The sheet-metal hood of a remote-controlled mower needs six supports on the frame. Two stand on a 60 mm wide cross tube and four on 30 mm wide rails, all with their tops at one level. The hood's 2 mm side skin lies flat against each support and is held by M8 screws. Depending on the place, these sit 20, 92 or 119 mm above the tube; some also carry a lamp or the throttle.

The hood's roof is 136 mm above the tubes. Someone leaning on it can push sideways with 300 N at the top screw. Plan for 2,400 a year and a life outdoors.

One drawing for all six places saves sorting at the welding bench, so every post carries all three holes and each place uses those it needs. The post is a flat S235 plate, 40 mm wide and 133 high, which leaves 3 mm under the roof. It stands with its broad face against the skin.

The sideways push bends it about its thin direction: 300 N × 119 mm = 36 N m. With 8 mm of thickness the foot has 40 × 8² / 6 = 427 mm³, and the stress is 84 MPa. The lowest hole, 20 mm up, leaves 32 mm of width, or 341 mm³, and 300 N × 99 mm gives 87 MPa there. That is the post's highest stress, against the 235 MPa at which S235 yields. The same 8 mm gives an M8 screw a full diameter of thread, so no nut has to be held behind the hood.

Outlines are laser-cut with 6 mm top corners. The holes are drilled, then tapped after the frame is welded.

The model, in FreeCAD:

```python
"""Hood post, drawn lying flat: y is the height above the tube, z the thickness. The origin is in the middle of its foot."""

import FreeCAD as App
import Part
from FreeCAD import Vector

HEAVY = 8
POST_W, POST_H, POST_HOLES = 40, 133, (20, 92, 119)
CORNER_R = 6

post = Part.makeBox(POST_W, POST_H, HEAVY, Vector(-POST_W / 2, 0, 0))
top_corners = [e for e in post.Edges
               if abs(e.CenterOfMass.y - POST_H) < 1e-6 and abs(e.CenterOfMass.z - HEAVY / 2) < 1e-6]
post = post.makeFillet(CORNER_R, top_corners)

holes = [Part.makeCylinder(8 / 2, HEAVY, Vector(0, h, 0)) for h in POST_HOLES]
result = post.cut(holes)
Part.show(result)
```
